Please design the body of a drill press vise. Heights are from the plane the jaws stand on.

- Fixed jaw: 80 wide, 11 thick, 31.5 high. An M6 x 16 cap screw holds it from behind, 15.75 up, 5 mm into the jaw.
- Moving jaw: 18 thick, opens 83 mm. Its guide tongue is 29.92 wide, 8.08 deep and flush with the jaw's back. A 45 mm wide keeper below it must catch under the body; its screw heads hang 21.7 down.
- Spindle: axis 13.5 up, trapezoidal thread 14 x 4, root 11.1.
- Table: M10 bolts, 12 mm T-slots, 50 mm of adjustment.

The jaws grip with 2.5 kN up to 29.75 high; spindle thrust reaches 3.1 kN. 13 mm drills and chips must pass down the centreline. We make 4,000 a year, in a foundry with a machine shop that taps only metric threads.

Upright, rails, boss and wings make one shape that suits grey iron, sand cast with 1.5 degrees of draft and milled where parts meet. The rails stand 24 mm above the sole, which leaves 2.3 mm under the keeper's screw heads.

The window is 30 mm wide, for 0.08 mm of play on the tongue, and drills and chips pass through it. The rails beside it are 8 mm thick, so the 8.08 mm tongue leaves the keeper free to slide. A 28 mm T-cutter fits through the window and mills their undersides.

The upright is about 21 mm thick and 71 mm wide at its foot: 2,500 N x 29.75 mm bends it at about 14 MPa. The screw head is sunk in a counterbore, with 11 mm of iron left under it.

The boss is 23 mm long before draft and threaded directly on the lathe, since no tap exists for it. Two slots, 67 x 12 mm at the top, give the M10 bolts 56 mm of adjustment. The outside is painted; machined faces stay bare.

The model, in build123d:

```python
"""Base. z = 0 is the sole; the plane the jaws stand on is at z = 24."""

from math import acos, atan2, cos, hypot, radians, sin, tan
from build123d import *

BASE_L = 157
LEDGE_Y = 42.5
WING_Y, WING_L, WING_R = 64, 116, 8
FLANGE_H = 15
BED_Y = 36
RAIL_Z, RAIL_END = 24, 126
RELIEF_Z, RELIEF_R = 21.5, 2
SEAT_X = 22
UPRIGHT_Z, UPRIGHT_CHAMFER = 52, 6
BOSS_X, BOSS_R, SHOULDER_Z = 134, 14, 26
AXIS_Z = 37.5
SLOT_Y, SLOT_L, SLOT_W, SLOT_R = 50.5, 67, 12, 0.5  # at the top; for M10 bolts with ISO 7089 washers or DIN 6331 collar nuts, in DIN 650 T-slots of 12
CHANNEL_Y, ROOF_Y, ROOF_Z, ROOF_R = 27, 22, 15.7, 2  # runs right through
RUNNER_Y, RUNNER_Z, RUNNER_R = 23.5, 16, 14  # undercut all round the window
WINDOW_W = 30
WINDOW_X, WINDOW_R = 28, 3.5  # the window's end under the fixed jaw
CORNER_D, CORNER_IN = 6, 2  # reliefs for the tongue in the window's corners at the boss
DRAFT, STOCK = 1.5, 2.5
ROOT_R, EDGE_R = 3, 1.5
JAW_W, JAW_H = 80, 31.5
FIXED_T, MOVING_T = 11, 18
OPENING = 28
COUNTERBORE_D = 14
SCREW_L = 16
SCREW_HOLE = 6.6
JAW_THREAD_L = 5
LEAD = 4
FLANK = 15
NUT_BORE = 11.6
NUT_D = 14.5
ROOT_W = 1.6
NUT_MOUTH_D = 17  # countersink at the base's full length
SPINDLE_L = 157
HEAD_L = 38
SOCKET_DEPTH = 10
HANDLE_LEAN = 40
FACE_X = SEAT_X + FIXED_T + OPENING
TIP_X = FACE_X + MOVING_T - SOCKET_DEPTH
WINDOW_Z, RUN_OUT_X = RAIL_Z + 1, RAIL_END + 2
JAW_SCREW_Z, COUNTERBORE_X = RAIL_Z + JAW_H / 2, SEAT_X + JAW_THREAD_L - SCREW_L
CORNERS = [(BOSS_X - CORNER_IN, side * (WINDOW_W / 2 - CORNER_IN)) for side in (-1, 1)]
UNDERCUT = RUNNER_Y - WINDOW_W / 2
THREAD_END = SPINDLE_L - HEAD_L
SLOPE = tan(radians(DRAFT))
SPINDLE_PLACE = Pos(TIP_X, 0, AXIS_Z) * Rot(0, 90, 0) * Rot(0, 0, -HANDLE_LEAN)


def both_sides(half):
    """An outline that is symmetric about the sketch's upright axis."""
    return [*half, *((-u, v) for u, v in reversed(half))]


def thread_turn(floor_d, mouth_d):
    """One turn of the trapezoid groove about z, from z = 0."""
    mouth_w = ROOT_W + abs(mouth_d - floor_d) * tan(radians(FLANK))
    with BuildPart() as turn:
        with BuildLine():
            Helix(LEAD, LEAD, floor_d / 2)
        with BuildSketch(Plane.XZ):
            Polygon((floor_d / 2, -ROOT_W / 2), (mouth_d / 2, -mouth_w / 2), (mouth_d / 2, mouth_w / 2), (floor_d / 2, ROOT_W / 2), align=None)
        sweep(is_frenet=True)
    return turn.part


def channel_section():
    """The channel under the base, as its core forms it."""
    with BuildSketch() as section:
        Polygon(*both_sides([(CHANNEL_Y, -STOCK), (ROOF_Y, RUNNER_Z - STOCK)]), align=None)
        fillet(section.vertices().group_by(Axis.Y)[-1], ROOT_R)
    return section.sketch


def base_casting():
    """The base as cast, with stock on sole, runners, window, rails and jaw seat."""
    top = UPRIGHT_Z + 10
    shoulder_y = BED_Y - SLOPE * (SHOULDER_Z - FLANGE_H)
    touch = atan2(SHOULDER_Z - AXIS_Z, shoulder_y) + acos(BOSS_R / hypot(shoulder_y, AXIS_Z - SHOULDER_Z))
    wing = WING_Y - LEDGE_Y
    with BuildPart() as casting:
        # flange and bed
        with BuildSketch(Plane.YZ) as section:
            Polygon(*both_sides([(WING_Y + 1, -STOCK), (WING_Y + 1, FLANGE_H), (BED_Y, FLANGE_H), (BED_Y - SLOPE * (top - FLANGE_H), top)]), align=None)
            fillet([v for v in section.vertices() if abs(abs(v.X) - BED_Y) < 0.01], ROOT_R)
        extrude(amount=BASE_L)
        # outline with the two wings
        with BuildSketch(Plane.XY.offset(-STOCK).rotated((0, 0, -90))) as plan:
            Polygon(*both_sides([(LEDGE_Y, 0), (WING_Y, wing), (WING_Y, WING_L - wing), (LEDGE_Y, WING_L), (LEDGE_Y, BASE_L)]), align=None)
            fillet(plan.vertices().filter_by_position(Axis.Y, 1, WING_L + 1), WING_R)
        extrude(amount=top + STOCK, taper=DRAFT, mode=Mode.INTERSECT)
        # chamfered upright, rails, and the relief in which the rail cutter runs out
        with BuildSketch(Plane.XZ) as gap:
            back, seat, rail = SLOPE * UPRIGHT_Z, SEAT_X + STOCK, RAIL_Z + STOCK
            Polygon((back - 3, UPRIGHT_Z - UPRIGHT_CHAMFER - 3), (back + UPRIGHT_CHAMFER, UPRIGHT_Z), (seat - SLOPE * (UPRIGHT_Z - rail), UPRIGHT_Z),
                    (seat, rail), (RAIL_END - 1, rail), (RAIL_END + 1, RELIEF_Z), (BOSS_X, RELIEF_Z),
                    (BOSS_X + SLOPE * (top - RELIEF_Z), top), (back - 3, top), align=None)
            fillet(gap.vertices().filter_by_position(Axis.Y, RELIEF_Z, rail), RELIEF_R)
        extrude(amount=WING_Y, both=True, mode=Mode.SUBTRACT)
        # the boss's flanks and round crown
        with BuildSketch(Plane.YZ.offset(BOSS_X - 1)):
            Polygon(*both_sides([(WING_Y, SHOULDER_Z), (WING_Y, top)]), align=None)
            Polygon(*both_sides([(shoulder_y, SHOULDER_Z), (BOSS_R * cos(touch), AXIS_Z + BOSS_R * sin(touch))]), align=None, mode=Mode.SUBTRACT)
            with Locations((0, AXIS_Z)):
                Circle(BOSS_R, mode=Mode.SUBTRACT)
        extrude(amount=BASE_L, mode=Mode.SUBTRACT)
        # the outer edges above the parting are rounded
        fillet(casting.edges().filter_by_position(Axis.Z, 0, top), EDGE_R)
        # bolt slots, with tight rims that leave the washers their seat
        with BuildSketch(Plane.XY.offset(FLANGE_H)):
            with Locations((WING_L / 2, -SLOT_Y), (WING_L / 2, SLOT_Y)):
                SlotOverall(SLOT_L, SLOT_W)
        extrude(amount=-FLANGE_H - STOCK, taper=DRAFT, mode=Mode.SUBTRACT)
        flanges = casting.faces().filter_by(Plane.XY).filter_by_position(Axis.Z, FLANGE_H - 1, FLANGE_H + 1)
        fillet([edge for flange in flanges for rim in flange.inner_wires() for edge in rim.edges()], SLOT_R)
        # channel and window
        with BuildSketch(Plane.YZ):
            add(channel_section())
        extrude(amount=BASE_L, mode=Mode.SUBTRACT)
        with BuildSketch(Plane.XY.offset(rail + RELIEF_R)):
            with Locations(((WINDOW_X + BOSS_X) / 2, 0)):
                RectangleRounded(BOSS_X - WINDOW_X - 2 * STOCK, WINDOW_W - 2 * STOCK, WINDOW_R)
        extrude(amount=-rail, taper=DRAFT, mode=Mode.SUBTRACT)
    return casting.part


groove = thread_turn(NUT_D, NUT_BORE - 0.5)
with BuildPart() as base:
    add(base_casting())
    # sole
    split(bisect_by=Plane.XY)
    # channel roof
    with BuildSketch(Plane.YZ):
        RectangleRounded(2 * ROOF_Y, 2 * ROOF_Z, ROOF_R)
    extrude(amount=BASE_L, mode=Mode.SUBTRACT)
    # window walls for the tongue
    with BuildSketch():
        with Locations(((WINDOW_X + BOSS_X) / 2, 0)):
            RectangleRounded(BOSS_X - WINDOW_X, WINDOW_W, WINDOW_R)
        with Locations(*CORNERS):
            Circle(CORNER_D / 2)
    extrude(amount=WINDOW_Z, mode=Mode.SUBTRACT)
    # runners for the keeper plate
    with BuildSketch():
        with Locations(((WINDOW_X + BOSS_X) / 2, 0)):
            RectangleRounded(BOSS_X - WINDOW_X + 2 * UNDERCUT, 2 * RUNNER_Y, RUNNER_R)
    extrude(amount=RUNNER_Z, mode=Mode.SUBTRACT)
    # rails and jaw seat
    with Locations((SEAT_X, 0, RAIL_Z)):
        Box(RUN_OUT_X - SEAT_X, JAW_W, UPRIGHT_Z, align=(Align.MIN, Align.CENTER, Align.MIN), mode=Mode.SUBTRACT)
    with Locations(Plane((0, 0, JAW_SCREW_Z), z_dir=(-1, 0, 0))):
        CounterBoreHole(SCREW_HOLE / 2, COUNTERBORE_D / 2, COUNTERBORE_X, SEAT_X)
    # the nut, cut straight into the boss
    with Locations(Plane((BASE_L, 0, AXIS_Z), z_dir=(1, 0, 0))):
        CounterSinkHole(NUT_BORE / 2, NUT_MOUTH_D / 2, BASE_L - BOSS_X, 90)
    for turn in range((BOSS_X - TIP_X) // LEAD - 1, (BASE_L - TIP_X) // LEAD + 1):
        add(SPINDLE_PLACE * Pos(0, 0, THREAD_END % LEAD + (turn - 0.5) * LEAD) * groove, mode=Mode.SUBTRACT)

result = base.part
```
